A lift bar rises through an opening in a vehicle's deck. Fingers must never find a gap beneath it. An apron of two pieces hangs from the bar; this is the piece covering the inboard long side and the outer short side.

Datum: the bar's middle and underside.

- Bar: 452 x 90 mm; deck opening: 460 x 98 mm.
- Lowered, the bar's underside is 8 mm below the underside of the 2 mm deck sheet. It rises 60 mm.
- The bar rocks 1.5 degrees each way on a cross pin 50 mm inboard of its middle (toward the vehicle's centre) and 16.5 mm down.
- The pin is inserted from the inboard side. Its 18 mm head ends 44.5 mm from the bar's middle line.
- Stops inside the apron reach 216 mm and 38 mm from the middle.
- The carrier, on which the bar rocks, also lies inside the apron, 29 to 41 mm below the bar's underside. It reaches 220 mm and 40 mm from the middle and does not rock.
- The other piece is 2 mm sheet and closes the remaining two sides.
- 400 a year.

Raised, the bar's underside stands 52 mm above the deck sheet's underside. An apron 62 mm high therefore still reaches 10 mm below it. Rocking lifts the far end, 276 mm from the pin, by 7.2 mm, so nearly 3 mm of overlap remains at the worst corner.

I use 2 mm S235, laser-cut with dressed edges and folded once into an L. Its outer faces lie flush with the bar's edges, which keeps 4 mm to the deck opening and leaves at least 5 mm to the stops and 3 mm to the carrier inside. Rocking shifts the apron by less than 1 mm along the carrier, where the gap is 4 mm. The long leg ends 2.1 mm short of the bar's end, room for the other piece's sheet and a small weld gap.

A 20 mm hole lets the pin in. The pin's head then ends within the sheet's thickness and does not stand out to catch the deck. The guard is welded to the bar and powder-coated with it.

The model, in build123d:

```python
"""Left guard. z = 0 is its lower edge, 62 below the bar's underside; x = y = 0 is the bar's middle, and -y looks inboard."""

from functools import cache
from itertools import pairwise
from build123d import *

DECK = 255
SKIN = 2
WELD_GAP = 0.1
STROKE = 60
BAR = (452, 90, 10)
BAR_LOW = DECK - BAR[2]
CARRIER = (440, 56, 12)
CARRIER_Z = 204
CARRIER_TOP = CARRIER_Z + CARRIER[2]
PIVOT_X = -50
PIVOT_BLOCK = (45, 25, 46.5)
PIVOT_Z = CARRIER_TOP + PIVOT_BLOCK[1] / 2
GUARD_H, GUARD_HOLE = STROKE + 2, 20  # closes the deck's opening over the whole stroke and swing


def bent(points, t, radius=1):
    """Section of a bent sheet: one face follows the points, the metal lies to their left; the inside radius is in thicknesses."""
    line = [Vector(*p) for p in points]
    ways = [(b - a).normalized() for a, b in pairwise(line)]
    lefts = [Vector(-w.Y, w.X) for w in ways]
    mitres = [lefts[0], *((a + b) / (1 + a.dot(b)) for a, b in pairwise(lefts)), lefts[-1]]
    back = [p + m * t for p, m in zip(line, mitres)]
    with BuildSketch() as section:
        Polygon(*line, *back[::-1], align=None)
        for near, far, (a, b) in zip(line[1:-1], back[1:-1], pairwise(ways)):
            outer, inner = (near, far) if a.cross(b).Z > 0 else (far, near)
            fillet(section.vertices().sort_by_distance(outer)[0], (radius + 1) * t)
            fillet(section.vertices().sort_by_distance(inner)[0], radius * t)
    return section.sketch


def dots(points, d, at=(0, 0)):
    """Round holes of one size."""
    with BuildSketch() as holes:
        with Locations(*[(at[0] + x, at[1] + y) for x, y in points]):
            Circle(d / 2)
    return holes.sketch


def bar_guard(pin_x=None):
    """One long and one short side of the apron under a bar; the pin goes in through the inboard one"""
    x, y = BAR[0] / 2, BAR[1] / 2
    with BuildPart() as guard:
        extrude(bent([(SKIN + WELD_GAP - x, -y), (x, -y), (x, y)], SKIN), amount=GUARD_H)
        if pin_x:
            extrude(Plane.XZ * dots([(pin_x, PIVOT_Z - BAR_LOW + GUARD_H)], GUARD_HOLE), amount=y, mode=Mode.SUBTRACT)
    return guard.part


@cache
def make_left_guard():
    return bar_guard(PIVOT_X)


result = make_left_guard()
```
